Sixteen inflatable gripper tubes hang side by side and must fill evenly from one air supply. Design the distributor. Positions are from its middle, along its length.
- Sixteen outlets face up, 64 mm apart, from -480 to 480. Each takes a G1/8 fitting with 6 mm of thread and a 14 mm hexagon.
- The inlet, also on top, is at -128: a G3/8 elbow with 7 mm of thread and a 22 mm hexagon.
- Solid aluminium blocks, 30 mm square, close both ends at -515 and 515 by welding, and carry the part. The backs of tube and blocks lie flat against a steel bar of the head.
- Air: 45 litres in 7 s, at 0.4 bar, held for minutes without loss.
- It rides on a lifted head, so keep it light.
- Fifteen are needed each year, for a damp hall.

Even filling asks for a bore with little pressure drop. Square tube of 30 mm with 6 mm walls has a bore of 18 x 18 mm, or 324 mm². All 6.4 litres a second through one such bore would move at 20 m/s, which costs about 0.003 bar against 0.4; in fact the flow splits at the inlet.

The threads set the wall. At 6 mm it takes the whole thread of a G1/8 fitting, over six turns, and four turns of G3/8, so no bosses need welding on. The inlet lies midway between two outlets, and its hexagon clears theirs by at least 11 mm.

The outside of 30 mm matches the end blocks for a weld all round. The meeting edges are bevelled by 3 mm first, and the weld is ground flush on the back, so that it still seals and the part lies flat against the bar. Stock 6063-T6 tube is sawn to 1030 mm, drilled and tapped in one row, and painted after welding. It weighs about 1.6 kg.

The part in build123d (millimetres):

```python
"""Manifold. Its length runs along z, with z = 0 at its middle, and its outlets face +y, which is up on the head."""

from functools import cache
from build123d import *

G18_D, G38_D = 9.73, 16.66  # ISO 228 G1/8 and G3/8
TUBES = 16
ROW_PITCH = 64
ROWS = [(k - (TUBES - 1) / 2) * ROW_PITCH for k in range(TUBES)]
MANIFOLD = 30
MANIFOLD_WALL = 6
MANIFOLD_L = 1030
INLET_X = -128
X = Vector(1, 0, 0)
Y = Vector(0, 1, 0)
Z = Vector(0, 0, 1)
LOW = (Align.CENTER, Align.CENTER, Align.MIN)
CUT = Mode.SUBTRACT


def seat(at, way=Z, across=None):
    """A place whose z points along way and whose x points along across."""
    return Location(Plane(origin=at, x_dir=across or (Y if abs(way.X) > 0.9 else X), z_dir=way))


def boss(d, spots, way, deep, mode=Mode.ADD):
    with Locations(*[seat(spot, way) for spot in spots]):
        Cylinder(d / 2, deep, align=LOW, mode=mode)


def drill(d, spots, way, deep):
    boss(d, spots, way, deep, CUT)


@cache
def make_manifold():
    inner = MANIFOLD / 2 - MANIFOLD_WALL
    with BuildPart() as tube:
        with BuildSketch():
            Rectangle(MANIFOLD, MANIFOLD)
            Rectangle(2 * inner, 2 * inner, mode=CUT)
        extrude(amount=MANIFOLD_L / 2, both=True)
        drill(G18_D, [(0, inner, x) for x in ROWS], Y, MANIFOLD_WALL)
        drill(G38_D, [(0, inner, INLET_X)], Y, MANIFOLD_WALL)
    return tube.part


result = make_manifold()
```
